Two cams sit face to face on the shaft of a limit switch's lever. This spring turns them apart against fixed stops and so centres the lever. Either cam can be driven up to 75 degrees further against it, the upper one clockwise seen from above, the lower one the opposite way.

Datum: the plane where the cams meet, on the shaft's axis. The cams' hubs are 9.2 mm across. Each cam has a lug for the spring to push, from 4.8 to 6.3 mm above or below the datum, out to radius 6.9. At rest the lugs lie 120 degrees apart. Nothing may reach beyond 13.4 mm diameter between the lugs.

We need at least 75 Nmm at rest and no more than 200 Nmm at 75 degrees. It runs greased, inside a sealed head, up to 30 times a minute.

A torsion spring round the hubs uses the space that is already there. Music wire gives the most torque for its size, and in a greased, sealed head it needs no better rust protection than blackening and grease.

I choose 1.1 mm wire on a 12 mm mean diameter, 7.33 turns. The third of a turn puts the legs 120 degrees apart, at the lugs. This is the spring as fitted, and so the model shows it. It must be coiled 95 degrees short of that: 7.07 turns on a 12.45 mm mean diameter, with the legs 25 degrees apart. Coiled as drawn, it would give no torque at rest. The rate is 206,000 x 1.1^4 / (64 x 12 x 7.33) = 53.6 Nmm/rad, or 0.93 a degree. Wound 95 degrees when fitted, it gives 89 Nmm, and 159 at full swing. The wire then sees 32 x 159 / (π x 1.1³) = 1,220 MPa before curvature: high, but within hard-drawn music wire, and to be proved by a life test.

It is left-handed, so that driving either cam winds it tighter. Its bore shrinks from 10.9 to 10.6 and stays clear of the hubs. The coils lie nearly closed and fit between the lugs, and each end bends away from the coils into a short leg that hooks behind its lug.

The model, in CadQuery:

```python
"""Return spring, drawn as fitted and not as coiled."""

import cadquery as cq

COIL_R, COIL_WIRE, COIL_PITCH, COIL_ANGLE, HOOK_R, HOOK_L = 6, 1.1, 1.12, 2640, 1.7, 0.45
COIL_END = -(COIL_ANGLE % 360) / 2


def coil_path():
    """Leg, bend, coils, bend and leg of the return spring."""
    height = COIL_ANGLE / 360 * COIL_PITCH
    helix = cq.Wire.makeHelix(COIL_PITCH, height, COIL_R, center=cq.Vector(0, 0, -height / 2), lefthand=True)
    coil = helix.rotate(cq.Vector(0, 0, 0), cq.Vector(0, 0, 1), -COIL_END).Edges()[0]
    tip, way = coil.endPoint(), coil.tangentAt(1)
    up = (cq.Vector(0, 0, 1) - way * way.z).normalized()
    bend = cq.Edge.makeTangentArc(tip, way, tip + (way + up) * HOOK_R)
    leg = cq.Edge.makeLine(bend.endPoint(), bend.endPoint() + up * HOOK_L)
    x_axis = cq.Vector(0, 0, 0), cq.Vector(1, 0, 0)
    return [leg.rotate(*x_axis, 180), bend.rotate(*x_axis, 180), coil, bend, leg]


path = cq.Wire.assembleEdges(coil_path())
spring = (
    cq.Workplane(cq.Plane(origin=path.startPoint(), normal=path.tangentAt(0)))
    .circle(COIL_WIRE / 2)
    .sweep(cq.Workplane(obj=path), isFrenet=True, transition="transformed")
)

result = spring
```
